Each folding arm of a quadcopter meets the body in this piece. Datum: the arm's axis at the joint face, X outward, Z up.

The body's plates lie at Z ±25, X −103 to −33, 50 mm wide, each with 4.2 mm holes at X −38, −68, −98, Y ±20. The arm's 44 mm round end, with a 37 mm wire bore, closes against X 0. Its tongue, 26 mm over bush flanges, turns on a 5 mm shoulder screw (shoulder 40, head 9, M4 nut on a spring washer) at X −8.5, Z −29. It swings 90° down and needs a stop for its heel, 6.5 mm from the pivot.

A lock lever, 20.4 mm between cheeks, turns on a 4 mm pin at X −10, Z 35. It needs a stop at 55° up; its roof is 6.5 mm over the pin.

Thrust is 196 N upward at X 362. Wires pass through. Outdoor use; 480 a year.

Plates, arm and lever all need accurate faces on one piece, so I mill it from a 6061-T6 block and anodise it.

The block fills the 50 mm between the plates and takes twelve M4 screws. A round neck, 44 mm outside and 38 mm inside, carries the arm. At its foot thrust gives 196 × 395 / 3710 = 21 MPa, before the notch effect that a 2 mm fillet eases. An 8 mm front wall and 14 mm bridges lead this moment to the screws. Behind them the block is pocketed for wires and lightness.

Two ears form a 26.04 mm fork. The tongue has only 0.04 mm of play in it, so this width is held to ±0.015 mm and the fork's flanks are masked from the anodising. The grip is 41 mm, longer than the screw's shoulder, so the nut can pinch the ears and set friction. The fork's roof, 6.5 mm over the pivot, stops the heel.

Below the axis the face stands back 0.3 mm, which keeps thrust contact far from the pivot. The upper lug's sloping back stops the lever, and a set screw secures its pin.

The part in FreeCAD (millimetres):

```python
"""Hinge root."""

import FreeCAD as App
import Part
from FreeCAD import Vector
from math import cos, radians, sin, sqrt, tan

M3, M4 = 3, 4
M4_CORE = 3.3
M3_FREE = 3.2
LEAD_IN, SMALL_EDGE = 0.5, 0.3
R_MILL_12 = 6.5
R_MILL_16 = 8.5
BARREL_D = 44
ROOT_L, ROOT_W, ROOT_H, NECK_L = 70, 50, 50, 33
ROOT_PITCH, ROOT_ROWS, ROOT_SCREW_THREAD, ROOT_SCREW_DEPTH = 30, 40, 8, 13
NECK_BORE, ROOT_FRONT_T, NECK_FILLET = 38, 8, 2
ROOT_ROOM_W, ROOT_ROOM_H, ROOT_WINDOW_W, ROOT_TIE = 46, 40, 32, 5
ROOT_BRIDGE = 14  # solid deck over and under the wire way, which leads the neck's push and pull to the screws
ROOT_PORT_L, ROOT_PORT_H, ROOT_PORT_X = 28, 24, -84
FORK_L, EAR_R = 17, 7
JOINT_RELIEF = 0.3  # the lower half of the root's face stands back, so thrust bears far from the pivot
PIVOT_X = -FORK_L / 2
PIVOT_Z = -29
PIVOT_D = 5
PIVOT_L = 40
PIVOT_HEAD_D = 9
PIVOT_GRIP = PIVOT_L + 1  # longer than the shoulder, so that the nut pinches the fork
TONGUE_W = 24
FORK_ROOF = 6.5
FORK_PLAY = 0.04
BUSH_FLANGE_T = 1
FORK_W = TONGUE_W + 2 * BUSH_FLANGE_T + FORK_PLAY
LUG_W, LUG_R = 20, 6
LEVER_X, LEVER_Z, LEVER_PIN_D, LEVER_LIFT = -10, 35, 4, 55
LEVER_TOP = 44
LEVER_WEB = 2.5
PIN_PRESS = 0.02
PIN_SCREW_RELIEF = 6
ROOT_BACK = -NECK_L - ROOT_L
LUG_TOP = LEVER_Z + LUG_R
WEB_Z = LEVER_TOP - LEVER_WEB  # underside of the shut lever's roof
X, Y, Z = Vector(1, 0, 0), Vector(0, 1, 0), Vector(0, 0, 1)


def grid(xs, ys):
    return [(x, y) for x in xs for y in ys]


def pair(pitch, middle=0):
    return (middle - pitch / 2, middle + pitch / 2)


ROOT_SCREWS = grid([-NECK_L - ROOT_L / 2 + k * ROOT_PITCH for k in (-1, 0, 1)], pair(ROOT_ROWS))


def outline(*corners):
    """A polygon in XZ, counter-clockwise; a third number rounds that corner."""
    points = [Vector(corner[0], 0, corner[1]) for corner in corners]
    stops = []
    for i, corner in enumerate(corners):
        point = points[i]
        if len(corner) == 2:
            stops.append((point,))
            continue
        radius = corner[2]
        before = (points[i - 1] - point).normalize()
        after = (points[(i + 1) % len(points)] - point).normalize()
        half = before.getAngle(after) / 2
        reach = radius / tan(half)
        middle = point + (before + after).normalize() * (radius / sin(half) - radius)
        stops.append((point + before * reach, middle, point + after * reach))
    edges = []
    for i, stop in enumerate(stops):
        edges.append(Part.LineSegment(stops[i - 1][-1], stop[0]).toShape())
        if len(stop) == 3:
            edges.append(Part.Arc(*stop).toShape())
    return Part.Face(Part.Wire(edges))


def ribbed_circle(diameter, width, reach, blend):
    """A circle in YZ with a rib (width, reach along Z), blended into it."""
    r = diameter / 2
    y = width / 2 + blend
    centre = Vector(0, y, sqrt((r + blend) ** 2 - y ** 2))
    foot = centre * (r / (r + blend))
    root = Vector(0, width / 2, centre.z)
    middle = centre + (foot + root - centre * 2).normalize() * blend
    tip = Vector(0, width / 2, reach)
    foot_2, root_2, middle_2, tip_2 = [Vector(0, -p.y, p.z) for p in (foot, root, middle, tip)]
    edges = [
        Part.Arc(foot_2, Vector(0, 0, -r), foot),
        Part.Arc(foot, middle, root),
        Part.LineSegment(root, tip),
        Part.LineSegment(tip, tip_2),
        Part.LineSegment(tip_2, root_2),
        Part.Arc(root_2, middle_2, foot_2),
    ]
    return Part.Face(Part.Wire([e.toShape() for e in edges]))


def extrude_both(face, way):
    return face.translated(way * -1).extrude(way * 2)


def rounded_box(length, width, height, corner, way, radius):
    """A box whose edges along way are rounded."""
    box = Part.makeBox(length, width, height, corner)
    edges = [e for e in box.Edges if abs((e.Vertexes[1].Point - e.Vertexes[0].Point).dot(way)) > 1e-4]
    return box.makeFillet(radius, edges)


def counterbore(point, way, radius, head_radius, head_depth, depth):
    """A stepped hole from point; a screw's head stands on the side of way."""
    down = way * -1
    return Part.makeCylinder(radius, depth, point, down).fuse(Part.makeCylinder(head_radius, head_depth, point, down))


def round_edges(part, diameter):
    return [e for e in part.Edges if isinstance(e.Curve, Part.Circle) and abs(2 * e.Curve.Radius - diameter) < 1e-4]


lift = radians(LEVER_LIFT)


def ramp(z):
    """The lug's back, on which the lifted lever comes to rest."""
    return LEVER_X - (WEB_Z - LEVER_Z - (z - LEVER_Z) * cos(lift)) / sin(lift), z


part = ribbed_circle(BARREL_D, LUG_W, LUG_TOP, R_MILL_12).extrude(X * -NECK_L)
part = part.fuse(Part.makeBox(ROOT_L, ROOT_W, 2 * ROOT_H, Vector(ROOT_BACK, -ROOT_W / 2, -ROOT_H))).removeSplitter()
neck_edges = [
    e for e in part.Edges
    if all(abs(v.X + NECK_L) < 1e-4 and abs(v.Y) < BARREL_D / 2 for v in e.Vertexes)
]
part = part.makeFillet(NECK_FILLET, neck_edges)
side = outline((ROOT_BACK, -ROOT_H / 2), (0, -ROOT_H / 2), (0, LUG_TOP), (*ramp(LUG_TOP), LUG_R), (*ramp(ROOT_H / 2), R_MILL_12), (ROOT_BACK, ROOT_H / 2))
part = part.common(extrude_both(side, Y * BARREL_D))
ears = outline((-FORK_L, PIVOT_Z - EAR_R, EAR_R), (0, PIVOT_Z - EAR_R, EAR_R), (0, 0), (-FORK_L, 0))
part = part.fuse(extrude_both(ears, Y * (BARREL_D / 2))).removeSplitter()
part = part.cut(Part.makeBox(FORK_L, FORK_W, 3 * EAR_R, Vector(-FORK_L, -FORK_W / 2, PIVOT_Z + FORK_ROOF - 3 * EAR_R)))

# Wire way and lightening pockets
part = part.cut(rounded_box(
    ROOT_L - ROOT_FRONT_T, ROOT_ROOM_W, ROOT_ROOM_H,
    Vector(ROOT_BACK, -ROOT_ROOM_W / 2, -ROOT_ROOM_H / 2), X, R_MILL_16))
part = part.cut(rounded_box(
    ROOT_L - ROOT_TIE - ROOT_BRIDGE, ROOT_WINDOW_W, 2 * ROOT_H,
    Vector(ROOT_BACK + ROOT_TIE, -ROOT_WINDOW_W / 2, -ROOT_H), Z, R_MILL_12))
part = part.cut(rounded_box(
    ROOT_PORT_L, 2 * ROOT_W, ROOT_PORT_H,
    Vector(ROOT_PORT_X - ROOT_PORT_L / 2, -ROOT_W, -ROOT_PORT_H / 2), Y, R_MILL_12))
part = part.cut(Part.makeCylinder(NECK_BORE / 2, NECK_L + ROOT_FRONT_T + 1, Vector(0, 0, 0), X * -1))

for x, y in ROOT_SCREWS:
    for way in (1, -1):
        part = part.cut(counterbore(
            Vector(x, y, way * ROOT_H / 2), Z * way, M4_CORE / 2, M4 / 2, ROOT_SCREW_THREAD, ROOT_SCREW_DEPTH))
part = part.cut(counterbore(
    Vector(PIVOT_X, BARREL_D / 2, PIVOT_Z), Y, PIVOT_D / 2, PIVOT_HEAD_D / 2 + 0.5, BARREL_D - PIVOT_GRIP, BARREL_D))
pin_place = Vector(LEVER_X, LUG_W / 2, LEVER_Z)
pin_sink = LEVER_PIN_D / 2 + SMALL_EDGE
part = part.cut(Part.makeCylinder((LEVER_PIN_D - PIN_PRESS) / 2, LUG_W, pin_place, Y * -1))
part = part.cut(Part.makeCone(pin_sink, 0, pin_sink, pin_place, Y * -1))
# for the screw that secures the lever's pin from behind
part = part.cut(counterbore(Vector(0, 0, LEVER_Z), X, M3 / 2, M3_FREE / 2, PIN_SCREW_RELIEF, NECK_L))
part = part.removeSplitter()
part = part.makeChamfer(LEAD_IN, [e for e in round_edges(part, NECK_BORE) if e.Curve.Center.x > -1])
part = part.cut(Part.makeBox(2 * JOINT_RELIEF, ROOT_W, ROOT_H, Vector(-JOINT_RELIEF, -ROOT_W / 2, -ROOT_H)))

result = part.removeSplitter()
Part.show(result)
```
